Four spring-loaded probes tell the robot that an engine block sits properly. They need a carrier under the gripper's clamp arm, a bar 76.2 mm wide and 260 mm long between two end plates that hang lower than it does.

From the arm's rear end and centre line, the arm has M10 threads at 50 and 210 mm. The probes stand 60 mm to either side, at 135 and 182 mm. Each has an M16 thread, 38 mm long, with a body 27 mm across above it that stands up beside the arm.

Loads are only the probe springs and knocks from a badly placed block. Probes are renewed from above. 400 a year.

The probes decide the section. Their thread is 38 mm long, so I take flat bar 38.1 mm thick and the whole thread engages. At 60 mm from the centre the 27 mm bodies clear the arm's side by 8 mm. A width of 152.4 mm leaves another 8 mm of metal outside each thread.

6061-T6 is light and stiff enough here, since hardly any load acts. The bar is 259 mm long, 1 mm less than the arm. At the arm's full 260 mm it would have no play between the end plates, so with the saw's scatter and the paint it could jam, or hold a plate off the arm's end. It stops 0.5 mm short of each plate, so from its own rear end the screw holes lie at 49.5 and 209.5 mm, and the probes at 134.5 and 181.5 mm.

Two 11 mm holes take M10 screws from below into the arm. The four M16 threads go right through, and each probe is screwed in from the top.

The part in build123d (millimetres):

```python
"""Clamp pad, stood upright: z runs forward along the arm from the arm's rear end, x across it, and the underside faces -Y."""

import math
from collections import namedtuple
from build123d import *

LEAD_IN = 0.8
PITCH = {3: 0.5, 4: 0.7, 5: 0.8, 6: 1, 8: 1.25, 10: 1.5, 12: 1.75, 14: 1.5, 16: 2, 20: 2.5, 22: 1.5, 24: 3}
TAP_DRILL = {3: 2.5, 4: 3.3, 5: 4.2, 6: 5, 8: 6.8, 10: 8.5, 12: 10.2, 14: 12.5, 16: 14, 20: 17.5, 24: 21}
CLEAR = {3: 3.4, 4: 4.5, 5: 5.5, 6: 6.6, 8: 9, 10: 11, 12: 13.5, 16: 17.5, 20: 22, 24: 25}
WAYS = {"+X": ((1, 0, 0), (0, 1, 0)), "-X": ((-1, 0, 0), (0, -1, 0)), "+Y": ((0, 1, 0), (-1, 0, 0)), "-Y": ((0, -1, 0), (1, 0, 0)), "+Z": ((0, 0, 1), (1, 0, 0)), "-Z": ((0, 0, -1), (-1, 0, 0))}
ON_FLOOR = (Align.CENTER, Align.CENTER, Align.MIN)
CENTRE = ((0, 0),)


def facing(way, x=0, y=0, z=0):
    """A work plane through a point, looking that way out of the metal."""
    return Plane((x, y, z), x_dir=WAYS[way][1], z_dir=WAYS[way][0])


def outline(circles):
    """The face inside a band laid anticlockwise round the circles."""
    pairs = list(zip(circles, [*circles[1:], circles[0]]))
    normals = [math.atan2(b[1] - a[1], b[0] - a[0]) - math.acos((a[2] - b[2]) / math.dist(a[:2], b[:2])) for a, b in pairs]
    rim = lambda c, t: Vector(c[0] + c[2] * math.cos(t), c[1] + c[2] * math.sin(t))
    edges = []
    for k, (a, b) in enumerate(pairs):
        sweep = (normals[k] - normals[k - 1]) % math.tau - math.tau * (a[2] < 0)
        edges += [Edge.make_three_point_arc(rim(a, normals[k - 1]), rim(a, normals[k] - sweep / 2), rim(a, normals[k])), Edge.make_line(rim(a, normals[k]), rim(b, normals[k]))]
    return Face(Wire(edges))


def half_section(profile):
    """The sketch of a round piece from (diameter, height) points; a third number rounds that corner."""
    half = Face(Wire.make_polygon([(p[0] / 2, 0, p[1]) for p in profile]))
    for d, z, r in (p for p in profile if len(p) == 3):
        half = half.fillet_2d(r, [half.vertices().sort_by_distance((d / 2, 0, z))[0]])
    return half


def turned(profile, on=Plane.XY):
    return Solid.revolve(half_section(profile), 360, Axis.Z).moved(on.location)


Cut = namedtuple("Cut", "kind on spots d depth inner", defaults=[0])
HOLE_KINDS = ("tooling", "drill", "ream", "tap")


def drilled(on, spots, d, depth):
    return Cut("drill", on, spots, d, depth)


def tapped(on, spots, size, depth):
    return Cut("tap", on, spots, size, depth)


def cutter(cut):
    """The profile of the metal that a feature takes away."""
    d, depth = cut.d, cut.depth
    if cut.kind == "face":
        return [(0, 0), (d, 0), (d, depth), (0, depth)]
    if cut.kind == "seat":
        return [(0, -depth), (d, -depth), (d, -LEAD_IN), (d + 2 * LEAD_IN, 0), (0, 0)]
    if cut.kind == "spigot":
        return [(d, -depth), (cut.inner, -depth), (cut.inner, 0), (d - 2 * LEAD_IN, 0), (d, -LEAD_IN)]
    if cut.kind == "recess":
        return [(0, -depth), (d, -depth), (d, 0), (0, 0)]
    if cut.kind in ("drill", "tooling"):
        return [(0, -depth - 0.3 * d), (d, -depth), (d, 0), (0, 0)]
    if cut.kind == "ream":
        return [(0, -depth - 0.3 * (d - 0.3)), (d - 0.3, -depth), (d, -depth), (d, 0), (0, 0)]
    core, deep = TAP_DRILL[d], depth + 3 * PITCH[d]
    return [(0, -deep - 0.3 * core), (core, -deep), (core, -depth), (d, -depth), (d, 0), (0, 0)]


def places(on, spots=CENTRE, lift=0):
    return [on.location * Pos(u, v, lift) for u, v in spots]


def chips(cut):
    if cut.kind in ("skim", "pad"):
        return [Solid.extrude(outline(cut.spots), (0, 0, cut.depth)).moved(cut.on.location)]
    return [turned(cutter(cut), Plane(place)) for place in places(cut.on, cut.spots)]


def machine(cuts):
    """Cuts the features into the part that is being built."""
    holes = [cut for cut in cuts if cut.kind in HOLE_KINDS]
    for batch in filter(None, [*([cut] for cut in cuts if cut.kind not in HOLE_KINDS), holes]):
        add([solid for cut in batch for solid in chips(cut)], mode=Mode.SUBTRACT, clean=False)


def bar_piece(wide, high, long, cuts=(), start=0):
    with BuildPart() as part:
        with Locations((0, 0, start)):
            Box(wide, high, long, align=ON_FLOOR)
        machine(cuts)
    return part.part


CLAMP_LONG, PAD_GAP = 260, 0.5  # the arm's length, and the pad's play at each end plate
PAD_SIZE, PAD_SCREWS, PROBES = (152.4, 38.1), [(0, 50), (0, 210)], [(x, z) for x in (60, -60) for z in (135, 182)]
PAD_CUTS = [drilled(facing("-Y", y=-PAD_SIZE[1] / 2), PAD_SCREWS, CLEAR[10], 39), tapped(facing("-Y", y=-PAD_SIZE[1] / 2), PROBES, 16, 43)]

result = bar_piece(*PAD_SIZE, CLAMP_LONG - 2 * PAD_GAP, PAD_CUTS, PAD_GAP)
```
